Four leads of 6 and 7 mm turn sharply into a rotating steel tube at the back of a painting robot's forearm drive, and this fixed piece guides them in and steadies the tube's end. Measured inward from the back of the gear case, it sits in a 40 mm bore of which a lip seal takes the part from 5 to 10 mm; the tube, 22 mm outside and 20 mm inside, begins at 0.8 mm and swings 170° each way at up to 50 rpm, and round it a drive tube at 4,000 rpm begins at 6.3 mm. There is no lubricant at this spot, 25 mm are free behind the case, and the yearly need is 200.

Two things rub on this piece, a steel tube and the jackets of the leads, and both run dry. Acetal suits both, and at this number it is turned from bar.

The part in the case is 40.08 mm across, a light press fit, and ends at 5 mm, against the seal's back. That leaves 1.3 mm to the fast drive tube. A 44 mm collar, 4 mm thick, stops it on the case.

Inside, a bore turned to 22.2 mm holds the cable tube. The press fit closes it by about 0.08 mm, which leaves the tube about 0.12 mm of play. The bore ends in a step 0.3 mm behind the tube's end. From there the way is 20 mm, the same as in the tube, so the leads pass no step.

The mouth is rounded with a 4 mm radius, through the whole thickness of the collar. The leads bend over this surface, which stands still, and not over the rim of a turning tube.

The part in CadQuery (millimetres):

```python
"""J4 bush."""

import cadquery as cq

LEAD = 0.5  # lead-in chamfer on bores and spigots

TUBE_SEAL = (30, 40, 5)
J4_CASE_T, J4_CASE_ROOM = 28, 18  # the gears run in it in semi-fluid grease
GUIDE_D = 22
GUIDE_WALL = 1
GUIDE_WAY = GUIDE_D - 2 * GUIDE_WALL
BUSH_Z = (-4, J4_CASE_T - J4_CASE_ROOM - TUBE_SEAL[2])  # from the case's back

spigot_r = (TUBE_SEAL[1] + 0.08) / 2
seat_r = (GUIDE_D + 0.2) / 2
mouth_r = GUIDE_WAY / 2

bush = (
    cq.Workplane("XZ")
    .moveTo(spigot_r - LEAD, BUSH_Z[1])
    .lineTo(spigot_r, BUSH_Z[1] - LEAD)
    .lineTo(spigot_r, 0)
    .lineTo(44 / 2, 0)
    .lineTo(44 / 2, BUSH_Z[0])
    .lineTo(mouth_r - BUSH_Z[0], BUSH_Z[0])
    .tangentArcPoint((mouth_r, 0), relative=False)  # the leads bend over its round mouth, which stands still
    .lineTo(mouth_r, 0.5)
    .lineTo(seat_r, 0.5)
    .lineTo(seat_r, BUSH_Z[1] - LEAD)
    .lineTo(seat_r + LEAD, BUSH_Z[1])
    .close()
    .revolve(360, (0, 0), (0, 1))
)

result = bush
```
